All supplies enter a robot's base through one removable panel. It closes a window 106 mm wide and 140 mm high. From the window's centre, the base has M4 threads 58.5 mm to each side, at heights of −76, 0 and +76 mm; the panel may cover at most 140 × 185 mm. Outside it carries a heavy-duty connector (cutout 35 × 86 mm, foot 43 × 114 mm, four M4 on 32 × 103 mm), an M16 × 1.5 socket and two M10 × 1 air unions. Inside it carries a clamp for two battery cells (two M4, 47 mm apart), a 48 × 44 mm circuit board (four M3 on 40 × 36 mm) and an earth lug on M4. Splashing coolant must stay out. 300 a year.

This is a flat part full of holes, so it is laser cut from sheet, then drilled and tapped. The sheet is 5052 aluminium, 8 mm thick. That gives the M16 × 1.5 socket five turns of thread without a nut behind, and leaves depth for blind threads.

The outline is 128 × 168 mm, which overlaps the window by 11 mm at the sides and 14 mm at top and bottom, for a gasket and six screws.

The connector stands to one side, the socket and unions low on the other. The cells and board use the space behind that second side, inside the window. The lower air union's 11 mm thread ends 3 mm behind the plate, so it must clear the window's lower edge, and the plate has 0.25 mm of play each way on its screws. With its centre 5 mm above that edge, the M10 thread would have no clearance. It stands 7 mm above, which leaves 2 mm, or 1.75 mm with the play taken up. The upper union is 18 mm higher.

Everything mounted inside screws into blind holes. Under the M4 drill points 0.9 mm of metal remains, so no screw opens a leak. The connector's and ports' threads go through, and those fittings must bring seals of their own. No seal under the connector's foot closes its four screw threads, so those screws go in with thread locker, as do the panel's own six. An 18 mm seat, cut 0.3 mm deep, gives the earth lug bare metal through any coating.

The model, in build123d:

```python
"""Connector plate."""

from math import radians, tan
from types import SimpleNamespace as Sizes
from typing import NamedTuple
from build123d import *

def both(spots):
    return [(way * u, v) for u, v in spots for way in (1, -1)]


LEAD = 0.5
PITCH = {3: 0.5, 4: 0.7, 5: 0.8, 6: 1, 8: 1.25, 10: 1.5}
CLEAR = {3: 3.4, 4: 4.5, 5: 5.5, 6: 6.6, 8: 9, 10: 11, 12: 13.5}
PANEL = (128, 168)
PANEL_Z = 104
PANEL_SHEET = 8
PANEL_SCREWS = both([(58.5, PANEL_Z + z) for z in (-76, 0, 76)])
MAIN_PLUG_AT = (31, 100)
MAIN_PLUG_HOLES = (32, 103)
MAIN_CUTOUT = (35, 86)
PANEL_USER_PORT, PANEL_AIR_PORTS = (-12, 47), [(-38, 41), (-38, 59)]  # the lower union's thread clears the window's edge by 2
EARTH_STUD, EARTH_LUG = (31, 166), Sizes(sheet=0.8, reach=8, barrel=10, washer=0.5, seat=14, bared=0.3)
PORT_THREADS = {"user": (16, 1.5), "air": (10, 1)}
BOARD_AT = (-24, 150)
BOARD_HOLES = (40, 36)
CELL = 14.5
CELLS_AT = (-23, 94)
CLAMP = (31, CELL + 2)
CLAMP_SCREWS = both([(CLAMP[0] / 2 + 8, 0)])
NEAR, FAR, UP, DOWN, FRONT, BACK = "-Y", "+Y", "+Z", "-Z", "+X", "-X"
WAYS = {NEAR: (0, -1, 0), FAR: (0, 1, 0), UP: (0, 0, 1), DOWN: (0, 0, -1), FRONT: (1, 0, 0), BACK: (-1, 0, 0)}


def point(side, spot, level):
    u, v = spot
    return Vector(*{"X": (0, u, v), "Y": (u, 0, v), "Z": (u, v, 0)}[side[1]]) + Vector(WAYS[side]) * level


def plane(side, spot=(0, 0), level=0):
    return Plane(point(side, spot, level), x_dir=(0, 1, 0) if side[1] == "X" else (1, 0, 0), z_dir=WAYS[side])


def at(side, spots, level):
    return [plane(side, spot, level).location for spot in spots]


def shifted(spots, centre):
    return [(centre[0] + u, centre[1] + v) for u, v in spots]


def eased(outline):
    """An outline of points (radius, z) or (radius, z, chamfer), with its chamfers drawn."""
    points = []
    for before, (r, z, *size), after in zip(outline[-1:] + outline[:-1], outline, outline[1:] + outline[:1]):
        steps = [(Vector(other[:2]) - Vector(r, z)).normalized() * size[0] for other in (before, after)] if size else [Vector()]
        points += [(r + step.X, z + step.Y) for step in steps]
    return points


def turned(outline):
    """A solid of revolution about z."""
    with BuildPart() as part:
        with BuildSketch(Plane.XZ):
            Polygon(*eased(outline), align=None)
        revolve(axis=Axis.Z)
    return part.part


class Seat(NamedTuple):
    """A round pocket, bore or spot face. existing: the hole that is there already. fit: it is finished to H7, and gets a lead-in.
    in_line: it is finished from the opposite side, together with the bore that it must line up with. lead: the chamfer, larger where an O-ring lies in it. island: a boss that is left in its middle."""

    name: str
    side: str
    spots: list
    d: float
    top: float
    floor: float
    existing: float = 0
    fit: bool = False
    in_line: bool = False
    lead: float = LEAD
    island: float = 0

    def solids(self):
        r = self.d / 2
        mouth = [(r, self.top - self.lead), (r + self.lead + 0.2, self.top + 0.2)] if self.fit else [(r, self.top)]
        tool = turned([(self.island / 2, self.floor), (r, self.floor), *mouth, (self.island / 2, mouth[-1][1])])
        return [place * tool for place in at(self.side, self.spots, 0)]


class Holes(NamedTuple):
    """Holes of kind "drill", "tap" or "ream". Under a blind thread or dowel the drill goes on."""

    name: str
    side: str
    spots: list
    d: float
    top: float
    floor: float
    kind: str = "drill"
    blind: bool = False
    pitch: float = None

    @property
    def lead(self):
        return self.pitch or PITCH[self.d]

    @property
    def drill(self):
        return round(self.d - self.lead, 2) if self.kind == "tap" else round(self.d - 0.2 * (self.kind == "ream"), 1)

    @property
    def drilled_to(self):
        return self.floor - self.blind * (2 * self.lead if self.kind == "tap" else 1)

    def solids(self):
        r, core = self.d / 2, self.drill / 2
        end = [(0, self.drilled_to - core * tan(radians(20))), (core, self.drilled_to), (core, self.floor)] if self.blind else [(0, self.floor)]
        tool = turned([*end, (r, self.floor), (r, self.top), (0, self.top)])
        return [place * tool for place in at(self.side, self.spots, 0)]


def panel_sheet(thickness, window, centre, corner):
    """Drawn as seen from inside the base: x runs across from the window's centre, and y is the height over the floor, where that centre stands at 104. z = 0 is the outer face."""
    with BuildPart() as part:
        with BuildSketch():
            with Locations((0, PANEL_Z)):
                RectangleRounded(*PANEL, 6)
            with Locations(centre):
                RectangleRounded(*window, corner, mode=Mode.SUBTRACT)
        extrude(amount=thickness)
    return part.part


PANEL_HOLES = Holes("screw holes", UP, PANEL_SCREWS, CLEAR[4], PANEL_SHEET + 0.2, -0.2)


def connector_plate_blank():
    return panel_sheet(PANEL_SHEET, MAIN_CUTOUT, MAIN_PLUG_AT, 3)


def corners_of(size, centre=(0, 0)):
    return shifted(both([(size[0] / 2, size[1] / 2), (size[0] / 2, -size[1] / 2)]), centre)


PANEL_FEATURES = [  # the threads for what is mounted inside are blind, so that the plate stays tight
    PANEL_HOLES,
    Seat("bare seat of the earth lug", UP, [(EARTH_STUD[0], EARTH_STUD[1] - EARTH_LUG.reach / 2)], 18, PANEL_SHEET + 0.2, PANEL_SHEET - EARTH_LUG.bared),
    Holes("cell clamp and earth", UP, [*shifted(CLAMP_SCREWS, CELLS_AT), EARTH_STUD], 4, PANEL_SHEET + 0.2, PANEL_SHEET - 5.1, "tap", True),
    Holes("battery board", UP, corners_of(BOARD_HOLES, BOARD_AT), 3, PANEL_SHEET + 0.2, PANEL_SHEET - 4.5, "tap", True),
    Holes("main connector", UP, corners_of(MAIN_PLUG_HOLES, MAIN_PLUG_AT), 4, PANEL_SHEET + 0.2, -0.2, "tap"),
    *(Holes(f"{kind} ports", UP, spots, PORT_THREADS[kind][0], PANEL_SHEET + 0.2, -0.2, "tap", pitch=PORT_THREADS[kind][1]) for kind, spots in (("user", [PANEL_USER_PORT]), ("air", PANEL_AIR_PORTS))),
]
blank = connector_plate_blank()
features = PANEL_FEATURES

with BuildPart() as part:
    add(blank)
    for feature in features:
        add(feature.solids(), mode=Mode.SUBTRACT)

result = part.part
```
